An oil bottle has a tilting flap over its spout, and the cook needs to lock it shut with a thumb. Datum: bottle axis, x rearward, z up from the cover's top face; mm.

- The cover is 2 thick. Its slot is 2.8 wide, open in front at x 4, and ends at x 26.
- Locking is a push of 4.5 forward. Both settings must hold: notches under the cover at x 5.6 and 10.1 are 2.05 wide, 0.55 deep and 9 across, with 35-degree flanks.
- When locked, press up on the flap's spur with at least 1 N, for years. The spur is 1.3 wide, with a flat underside at z −9 from x 0 to 2.9. Take up all play.
- The flap's tail ends at x 3, between z 0 and −2. Unlocked, stay clear of tail and spur.
- Room below: |y| 6.5, down to z −12 behind x 2 and −16 ahead of it, and no further forward than x −1.5.
- 200,000 a year, in oil and 60 °C washing water.

Two springs are needed, one to click and one to press, and acetal lets me mould both into the slider. It clasps the cover as an H: a ribbed thumb bar 12 mm wide above, a neck 2.4 mm wide in the slot, and a foot 8 mm wide below.

The detent leaf is 9 mm long and 1.1 mm thick. A notch keeps it bent by 0.3 mm, so it doesn't rattle. Between notches it bends 0.7 mm, a strain of 3 × 1.1 × 0.7 / (2 × 9²) = 1.4%, which is near my limit but brief.

The bolt stays bent as long as the lock is on, so it is longer: about 17 mm to the spur, 1.4 mm thick and 11 mm wide. The spur bends it by 1.2 mm, at 0.9% strain. That gives about 4 N when new, and still about 2 N if creep halves it. Its nose starts 1.2 mm below the spur and ramps under it. The mould parts down the middle, so both leaves lie in the side profile.

CAD program (CadQuery, mm):

```python
"""Lock slider, drawn with both leaves free.

z is the brief's. x counts from the tooth's front face, which stands at the brief's x 7.5 unlocked and x 3 locked.
"""

import math

import cadquery as cq

WALL = 2
DRAFT = 0.6
HEAD_H = 56
FLAP_PIN_Z = 51
SPUR_DROP = 4
LOCK_TRAVEL, SLIDER_L, NECK_HALF, LEAF_ROOT, DETENT_X, DETENT_R = 4.5, 18.5, 1.2, 11.6, 2.6, 1.3
BOLT_ROOT, BOLT_T, BOLT_HALF, BOLT_BEND, BOLT_LEAD = 16.5, 1.4, 5.5, 1.2, 1.2
BOLT_TOP = FLAP_PIN_Z - SPUR_DROP + BOLT_BEND - HEAD_H


def drafted(sketch, half):
    """A side view in XZ, extruded by half to both sides with sharp, drafted edges."""
    middle = sketch.reset().faces().val().outerWire()
    end = middle.offset2D(-half * math.tan(math.radians(DRAFT)), "intersection")[0]
    solid = cq.Solid.makeLoft([middle, end.translate(cq.Vector(0, 0, half))])
    return cq.Workplane(obj=solid).mirror("XY", union=True).rotate((0, 0, 0), (1, 0, 0), 90)


# the lock
under, low = -WALL - 0.3, -WALL - 1.9
slider = drafted(
    cq.Sketch().polygon([(0.5, 0), (SLIDER_L + 1, 0), (SLIDER_L + 0.5, 1.4), (1, 1.4), (0.5, 0)]),
    6,
)
ribs = (
    cq.Workplane("XZ", origin=(SLIDER_L / 2 + 0.75, 0, 1.2))
    .rarray(3, 1, 5, 1)
    .circle(0.7)
    .extrude(3, both=True)
)
slider = slider.union(ribs)

# a neck and a tooth run in the cover's slot
neck = (
    cq.Workplane("XZ")
    .polyline([(LEAF_ROOT, 0.5), (LEAF_ROOT, low + 0.5), (SLIDER_L, low + 0.5), (SLIDER_L, 0.5)])
    .close()
    .extrude(NECK_HALF, both=True)
)
tooth = (
    cq.Workplane("XZ")
    .polyline([(0, 0), (0, -1.1), (1.5, -1.1), (2, 0.5), (1, 0.5)])
    .close()
    .extrude(NECK_HALF, both=True)
)
slider = slider.union(neck).union(tooth)

# foot under the cover, and the detent's leaf; it is drawn free, and a notch of the cover keeps it bent by 0.3
foot = (
    cq.Sketch()
    .polygon([
        (DETENT_X, low), (SLIDER_L, low), (SLIDER_L, under), (LEAF_ROOT, under),
        (LEAF_ROOT, low + 1.1), (DETENT_X, low + 1.1), (DETENT_X, low),
    ])
    .push([(DETENT_X, low + DETENT_R)])
    .circle(DETENT_R)
    .reset()
    .clean()
)
slider = slider.union(drafted(foot, 4))

# the bolt is a leaf spring: the flap's spur bends it by BOLT_BEND, which takes up all play and keeps the flap pressed on the spout
nose, ramp, under_bolt = 0.3 - LOCK_TRAVEL, BOLT_TOP - BOLT_BEND - BOLT_LEAD, BOLT_TOP - BOLT_T
side = (
    cq.Sketch()
    .polygon([
        (nose, ramp), (nose, ramp - 1), (nose + 1, ramp - 1), (-0.4, under_bolt),
        (SLIDER_L, under_bolt), (SLIDER_L, low + 0.5), (BOLT_ROOT, low + 0.5),
        (BOLT_ROOT, BOLT_TOP), (-0.8, BOLT_TOP), (nose, ramp),
    ])
    .vertices(cq.selectors.NearestToPointSelector((BOLT_ROOT, BOLT_TOP, 0)))
    .fillet(0.6)
)
slider = slider.union(drafted(side, BOLT_HALF))

result = slider
```
